A small electric actuator slides the outer sleeve of a water nozzle, and its rod needs an anchor on the nozzle's aluminium barrel. The barrel offers a flat 24.2 mm long and about 32 mm wide, with two M5 threads 7 mm deep, 10 mm to each side of its centre. The rod runs lengthwise 26.5 mm above the flat. It is 10 mm thick and ends in an M6 thread 32 mm long. It pushes and pulls with 1.5 kN, at most 2 kN. The moving sleeve comes to 17 mm ahead of the flat's centre. Everything is wet in use. One per robot makes 100 a year.

The rod pulls well above the screws, so the anchor wants to tip: 2,000 × 26.5 = 53,000 N mm. With the heel 12 mm from the screws, that is 2.2 kN in each M5.

A plain block fills the flat, 24 mm long and 32 mm wide, and stays 5 mm clear of the sleeve. The rod's shoulder bears on one face. Its M6 end passes a 6.6 mm hole and still has 8 mm left for a nut behind.

The block is 33.5 mm high, 7 mm above the rod's axis. The two M5 screws stand in counterbores 9.5 mm deep, so 30 mm screws reach 6 mm into the barrel. Only 1.7 mm of metal remains between the rod's hole and each counterbore, and 1 mm between each counterbore and the block's side, which is the part's thinnest place.

It is milled from 6061-T6 and anodised, like metal on like metal.

The part in FreeCAD (millimetres):

```python
"""Actuator lug."""

import FreeCAD as App
import Part
from FreeCAD import Vector

ACTUATOR_R = 78
LUG_L = 24
LUG_FLAT = 51.5
LUG_BOLT = 10
CLEAR = {3: 3.4, 4: 4.5, 5: 5.5, 6: 6.6, 8: 9, 10: 11, 12: 13.5}

height = ACTUATOR_R - LUG_FLAT
lug = Part.makeBox(LUG_L, 32, height + 7, Vector(-LUG_L / 2, -16, 0))

cuts = []
for y in (-LUG_BOLT, LUG_BOLT):
    cuts.append(Part.makeCylinder(CLEAR[5] / 2, height + 9, Vector(0, y, -1)))
    cuts.append(Part.makeCylinder(5, height + 7 - 24, Vector(0, y, 24)))
cuts.append(Part.makeCylinder(CLEAR[6] / 2, LUG_L + 2, Vector(-LUG_L / 2 - 1, 0, height), Vector(1, 0, 0)))

for tool in cuts:
    lug = lug.cut(tool)

result = lug.removeSplitter()
Part.show(result)
```
